- Side wall and half the roof of an enclosed slide, 858 mm between end plates. Distances are outward from the screw and up from the underside; x from the motor end.
- Base: seam at height 30, outer side at 85; M4 threads at x 148, 448 and 748, 78 out. A 2 mm sealing cord lies at 82.
- Moving carriage: up to 73 out below height 70; its neck reaches 27 out, its table passes at 83.7.
- Bearing blocks support the roof's ends at 79.5. Strip clamps: M4 at x 9.8 and 849.5, 41 out.
- Magnetic tape, 5 x 1.5, 32 out, flush with the top at 83.
- The same design must serve the opposite side, where sensors hang on M3 square nuts (5.5 x 1.8) at height 36.5.
- Clean room. 600 a year, other lengths later.

Constant section, long length and later strokes all point to an extrusion in 6063. One die makes both sides, so this cover also has the nut slot: a 3.5 mm mouth with a 6 x 2.2 mm chamber behind.

The inner wall stands at 74, 1 mm clear of the carriage. The roof reaches in to 28, 1 mm from the neck, and is 3.5 mm thick to rest on the bearing blocks. A 3 mm haunch stiffens its root, since between the blocks it overhangs 46 mm.

The wall is 11 mm thick to take screws and nut slot, so a void between heights 42 and 75.5 lightens it.

After sawing, three notches 7.4 mm wide seat the M4 heads at height 79, so that their tops lie flush at 83. The screws run down through the wall and squeeze the cord. The cover is cut to 857.6 mm, leaving 0.2 at each end plate.

CAD program (FreeCAD, mm):

```python
"""Front cover."""

import FreeCAD as App
import Part
from FreeCAD import Vector
from math import sqrt

BODY_L = 858
BODY_W = 170
BODY_H = 83
BODY_R = 4
SIDE_Y = BODY_W / 2
WALL_Y = 74  # inner face of base wall and side cover
SEAM_Z = 30
EDGE = 0.5
SLOT_Y = 28
ROOF_T, HAUNCH, COVER_PLAY = 3.5, 3, 0.2
COVER_VOID_Y0, COVER_VOID_Y1, COVER_VOID_Z0, COVER_VOID_Z1 = 75.6, 83.2, 42, 75.5
TSLOT_Z, TSLOT_MOUTH = 36.5, 3.5
TSLOT_LIP, TSLOT_W, TSLOT_H = 1.4, 6, 2.2  # takes DIN 562 M3 square nuts
COVER_SCREW_X, COVER_SCREW_PITCH, COVER_SCREW_Y = 148, 300, 78
NOTCH_W, NOTCH_Z = 7.4, 79
TAPE_Y, TAPE_W, TAPE_T = 32, 5, 1.5
CLAMP_L = 19
CLAMP_OVERHANG = 1
CLAMP_SCREW_Y = 41
CLAMP_PLAY = 0.3
CLEARANCE = {3: 3.4, 4: 4.5, 5: 5.5, 6: 6.6}
ROOF_Z = BODY_H - ROOF_T
COVER_SCREWS_X = [COVER_SCREW_X + k * COVER_SCREW_PITCH for k in range(3)]
CLAMPS_X = [CLAMP_PLAY + CLAMP_L / 2, BODY_L + CLAMP_OVERHANG - CLAMP_L / 2]


def drill(points, z, d, depth):
    """Cylinders going down from a level face at an (x, y) pattern."""
    return [Part.makeCylinder(d / 2, depth, Vector(x, y, z - depth)) for x, y in points]


def cover_section():
    low, high = TSLOT_Z - TSLOT_MOUTH / 2, TSLOT_Z + TSLOT_MOUTH / 2
    tslot_y = SIDE_Y - TSLOT_LIP
    tape = (TAPE_W + 0.2) / 2
    points = [
        (SIDE_Y - BODY_R, BODY_H),
        (TAPE_Y + tape, BODY_H), (TAPE_Y + tape, BODY_H - TAPE_T),
        (TAPE_Y - tape, BODY_H - TAPE_T), (TAPE_Y - tape, BODY_H),
        (SLOT_Y, BODY_H), (SLOT_Y, ROOF_Z),
        (WALL_Y - HAUNCH, ROOF_Z), (WALL_Y, ROOF_Z - HAUNCH),
        (WALL_Y, SEAM_Z), (SIDE_Y - EDGE, SEAM_Z), (SIDE_Y, SEAM_Z + EDGE),
        (SIDE_Y, low - EDGE), (SIDE_Y - EDGE, low), (tslot_y, low),
        (tslot_y, TSLOT_Z - TSLOT_W / 2), (tslot_y - TSLOT_H, TSLOT_Z - TSLOT_W / 2),
        (tslot_y - TSLOT_H, TSLOT_Z + TSLOT_W / 2), (tslot_y, TSLOT_Z + TSLOT_W / 2),
        (tslot_y, high), (SIDE_Y - EDGE, high), (SIDE_Y, high + EDGE),
        (SIDE_Y, BODY_H - BODY_R),
    ]
    points = [Vector(COVER_PLAY, y, z) for y, z in points]
    inset = BODY_R * (1 - 1 / sqrt(2))
    corner = Part.Arc(points[-1], Vector(COVER_PLAY, SIDE_Y - inset, BODY_H - inset), points[0])
    return Part.Face(Part.Wire(Part.makePolygon(points).Edges + [corner.toShape()]))


def cover_void():
    void = Part.makeBox(BODY_L - 2 * COVER_PLAY, COVER_VOID_Y1 - COVER_VOID_Y0, COVER_VOID_Z1 - COVER_VOID_Z0,
                        Vector(COVER_PLAY, COVER_VOID_Y0, COVER_VOID_Z0))
    return void.makeFillet(0.6, [e for e in void.Edges if e.Length > BODY_L / 2])


def notch(x):
    """Screw head notch, round inside and open to the side."""
    r = NOTCH_W / 2
    y_out = SIDE_Y + r
    a, b = Vector(x - r, COVER_SCREW_Y, NOTCH_Z), Vector(x + r, COVER_SCREW_Y, NOTCH_Z)
    sides = Part.makePolygon([b, Vector(x + r, y_out, NOTCH_Z), Vector(x - r, y_out, NOTCH_Z), a])
    end = Part.Arc(a, Vector(x, COVER_SCREW_Y - r, NOTCH_Z), b)
    profile = Part.Face(Part.Wire(sides.Edges + [end.toShape()]))
    return profile.extrude(Vector(0, 0, BODY_H - NOTCH_Z))


def make_rear_cover():
    cover = cover_section().extrude(Vector(BODY_L - 2 * COVER_PLAY, 0, 0))
    cover = cover.cut(cover_void())
    for x in COVER_SCREWS_X:
        cover = cover.cut(notch(x))
    holes = drill([(x, COVER_SCREW_Y) for x in COVER_SCREWS_X], NOTCH_Z, CLEARANCE[4], NOTCH_Z - SEAM_Z)
    holes += drill([(x, CLAMP_SCREW_Y) for x in CLAMPS_X], BODY_H, CLEARANCE[4], ROOF_T)
    for hole in holes:
        cover = cover.cut(hole)
    return cover


result = make_rear_cover().mirror(Vector(0, 0, 0), Vector(0, 1, 0))
Part.show(result)
```
